- Purpose: joins a bought drive wheel to its gearbox and stays on the gearbox when the wheel is changed.
- Datum: the end face of the gearbox's output flange; outboard is positive.
- Output flange: 40 mm outside, 20 mm bore; seven M5 threads, 8 mm deep, and one 5 mm dowel standing out 5 mm, equally spaced on a 31.5 mm circle.
- Wheel: bore 112 mm, seat face at +9 mm, six M6 clearance holes on a 130 mm circle. Its hollow is 144 mm across.
- The wheel's screws go in from outboard; the M5 screws also.
- Room inboard: a fixed carrier face at -5 mm. Four M6 screw heads, 10 mm across, stand on it on a 70 mm circle and reach out to +1 mm.
- Load: up to 1,900 N radially, 20.5 mm outboard of the datum; 60 N m peak torque.
- Wet floors now and then.
- Quantity: 300 a year.

Everything here is round and must run true, so the hub is turned from a sawn slice of S235, with its holes drilled in a jig. Zinc plating keeps wet floors from rusting it.

A 3 mm deep socket centres it on the 40 mm flange. The web against the flange is 6 mm thick, so an M5 x 12 screw reaches 6 mm into the gearbox's thread. The screw heads lie in a 44 mm well. Seven screws at about 7 kN each carry 7 x 7,000 x 0.15 x 0.0158 = 116 N m by friction, against the 60 N m peak; the dowel's hole is reamed.

The disc grows to 142 mm, just inside the wheel's hollow, to hold six M6 threads. It is 7 mm thick there and 10 mm inside the wheel's seat. A raised pilot 3 mm high and 111.9 mm across centres the wheel, yet lets it slide off after a short pull.

The part in build123d (millimetres):

```python
"""Wheel hub. Stays on the gearbox; it centres the wheel and brings its screws far enough out to be reached from under the vehicle's side cover.
z runs outboard along the axle from the carrier's face, so the end face of the gearbox's output flange, the brief's datum, lies at z = 5."""

from collections import namedtuple
from math import radians, tan
from build123d import *

AXLE_D, AXLE_END, AXLE_PCD, AXLE_BORE, AXLE_DOWEL = 40, 5, 31.5, 20, (5, 10)  # the gearbox's output flange, to ISO 9409-1-31.5
HUB_D, HUB_PCD, HUB_PILOT, HUB_SEAT, HUB_DISC, HUB_WEB, HUB_BOSS, HUB_STEP = 142, 130, 112, 14, 7, 6, 52, 3
SLIP = 0.02
LEAD_IN = 0.5
SPIGOT_PLAY = 0.05
DOWEL_PLAY = 0.03  # a dowel's reamed sliding hole
PITCH = {2.5: 0.45, 3: 0.5, 4: 0.7, 5: 0.8, 6: 1, 8: 1.25, 10: 1.5, 12: 1.75}
TAP_DRILL = {2.5: 2.05, 3: 2.5, 4: 3.3, 5: 4.2, 6: 5, 8: 6.8, 10: 8.5, 12: 10.2}
CLEAR = {2.5: 2.9, 3: 3.4, 4: 4.5, 5: 5.5, 6: 6.6, 8: 9, 10: 11}
Bore = namedtuple("Bore", "at d depth kind sink fine", defaults=("drill", 0, 0))


def thread_of(bore):
    """Pitch and tap drill."""
    return (bore.fine, round(bore.d - bore.fine + 0.01, 1)) if bore.fine else (PITCH[bore.d], TAP_DRILL[bore.d])


def circle_of(pcd, count, z=0, start=0):
    return [Rot(0, 0, start + 360 * k / count) * Pos(pcd / 2, 0, z) for k in range(count)]


def section(points, plane=Plane.XZ):
    """A closed outline. A third number at a corner is a chamfer, or if negative a radius."""
    with BuildSketch() as outline:
        Polygon(*[p[:2] for p in points], align=None)
        for u, v, size in (p for p in points if len(p) == 3):
            corner = outline.vertices().sort_by_distance((u, v, 0))[0]
            chamfer(corner, size) if size > 0 else fillet(corner, -size)
    return plane * outline.sketch


def bore_room(bore):
    """The room that a hole takes, with the drill's point."""
    r, depth = bore.d / 2, bore.depth
    points = [(0, 0.2), (bore.sink / 2 + 0.2, 0.2), (r, r - bore.sink / 2)] if bore.sink else [(0, 0), (r, 0)]
    points.append((r, -depth))
    if bore.kind == "tap":
        pitch, core = thread_of(bore)
        r, depth = core / 2, depth + 2 * pitch
        points += [(r, -bore.depth), (r, -depth)]
    points.append((0, -depth - (0 if bore.kind == "flat" else r * tan(radians(31)))))
    return Solid.revolve(section(points).face(), 360, Axis.Z).moved(bore.at)


def drill(bores):
    add([bore_room(bore) for bore in bores], mode=Mode.SUBTRACT)


AXLE_DOWEL_AT, *AXLE_SCREWS = circle_of(AXLE_PCD, 8, AXLE_END)


def wheel_screw_places(z):
    return circle_of(HUB_PCD, 6, z)


def wheel_hub_blank():
    back, nose, web, front = HUB_SEAT - HUB_DISC, AXLE_END - HUB_STEP, AXLE_END + HUB_WEB, HUB_SEAT + HUB_STEP
    socket, well, pilot = AXLE_D / 2 + SLIP, AXLE_D / 2 + 2, HUB_PILOT / 2 - SPIGOT_PLAY
    with BuildPart() as part:
        revolve(section([(AXLE_BORE / 2, AXLE_END), (socket, AXLE_END), (socket, nose, LEAD_IN), (HUB_BOSS / 2, nose, LEAD_IN), (HUB_BOSS / 2, back), (HUB_D / 2, back, LEAD_IN), (HUB_D / 2, HUB_SEAT, 1),
                         (pilot, HUB_SEAT), (pilot, front, LEAD_IN), (well, front, LEAD_IN), (well, web), (AXLE_BORE / 2, web)]), Axis.Z)
    return part.part


def wheel_hub_bores():
    on_web = Pos(0, 0, HUB_WEB)
    return [*(Bore(on_web * at, CLEAR[5], HUB_WEB + 1) for at in AXLE_SCREWS), Bore(on_web * AXLE_DOWEL_AT, AXLE_DOWEL[0] + DOWEL_PLAY, HUB_WEB + 2, "ream"),
            *(Bore(at, 6, HUB_DISC + 2.5, "tap") for at in wheel_screw_places(HUB_SEAT))]


with BuildPart() as part:
    add(wheel_hub_blank())
    drill(wheel_hub_bores())

result = part.part
```
